- Holds two servo boards upright at the back of a robot's head, so that a fitter reaches every plug.
- Datum: the top of a 3 mm aluminium deck; x from its middle, y from its straight rear edge, back positive.
- Deck: two M3 threads at x = ±12, 5 mm ahead of the edge.
- Boards: 40 × 50 mm, 1.6 mm thick, centred at x = ±25 and 6 mm below the deck's top. Their backs stand at y = 6. Each has two 3.2 mm holes on its upright middle line, 21 mm above and below its centre.
- Solder joints stand out of the boards' backs and must touch nothing.
- Load: about 20 N as a plug is pushed on, as low as 26 mm below the deck's top.
- One per head, 60 a year.

The boards hang partly above and partly below the deck, behind its edge. The holder is a 5 mm thick bar on the deck with two upright strips behind it, each 10 mm wide, 3.8 mm thick and as tall as a board.

The strips pass 0.2 mm behind the deck's edge. They don't lean on it: when the lowest plug is pushed on, a strip bends only about 0.03 mm there. So the two M3 screws hold the bar down. 20 N × 26 mm, over the 5 mm from the edge to the screws, pulls on them with about 104 N, which M3 threads in 3 mm of aluminium take many times over. The same 20 N × 26 mm bends the strip with about 22 MPa, which PA12 takes.

Round bosses, 6.5 mm across, lift the boards 2 mm off the strips and keep the solder joints clear. Their 2.3 mm pilot holes run right through, 5.8 mm in all, so tapping screws can't bottom.

It is sintered and used as it comes. Nothing on it needs a closer fit, and a bent sheet would need insulating behind the boards.

The part in FreeCAD (millimetres):

```python
"""Board holder. Stands the two servo boards up behind the deck, here called the brow plate, where a hand reaches every plug.

Drawn at its place in the robot: the deck's top is at z = 415, and its rear edge at y = 41.
"""

import FreeCAD as App
import Part
from FreeCAD import Vector

PLATE_T, STOREY, HEAD_PLATE_Z = 3, 40, 369
BROW_PLATE_Z = HEAD_PLATE_Z + PLATE_T + STOREY
BROW_FLOOR = BROW_PLATE_Z + PLATE_T
PILOT_3 = 2.3
SERVO_BOARD, SERVO_BOARD_AT, SERVO_BOARD_HOLES = (40, 50), (25, 47, 409), ((0, -21), (0, 21))  # upright, with their plugs toward the back of the head
BROW_PLATE_BACK, HOLDER_SCREW = 41, (12, 36)


def box(x0, x1, y0, y1, z0, z1):
    return Part.makeBox(abs(x1 - x0), abs(y1 - y0), abs(z1 - z0), Vector(min(x0, x1), min(y0, y1), min(z0, z1)))


def rod(d, start, end):
    return Part.makeCylinder(d / 2, (end - start).Length, start, end - start)


x, y, z = SERVO_BOARD_AT
seats = [Vector(side * x - u, y, z + v) for side in (1, -1) for u, v in SERVO_BOARD_HOLES]

holder = box(-x - 5, x + 5, HOLDER_SCREW[1] - 4.5, y - 2, BROW_FLOOR, BROW_FLOOR + 5)
uprights = [box(side * (x - 5), side * (x + 5), BROW_PLATE_BACK + 0.2, y - 2, z - SERVO_BOARD[1] / 2, z + SERVO_BOARD[1] / 2) for side in (1, -1)]
holder = holder.multiFuse(uprights + [rod(6.5, p, p - Vector(0, 3, 0)) for p in seats]).removeSplitter()

holes = [rod(PILOT_3, p, p - Vector(0, 7, 0)) for p in seats]
for side in (1, -1):
    screw = Vector(side * HOLDER_SCREW[0], HOLDER_SCREW[1], BROW_FLOOR)
    holes.append(rod(3.4, screw, screw + Vector(0, 0, 5)))
holder = holder.cut(holes).removeSplitter()

result = holder
Part.show(result)
```
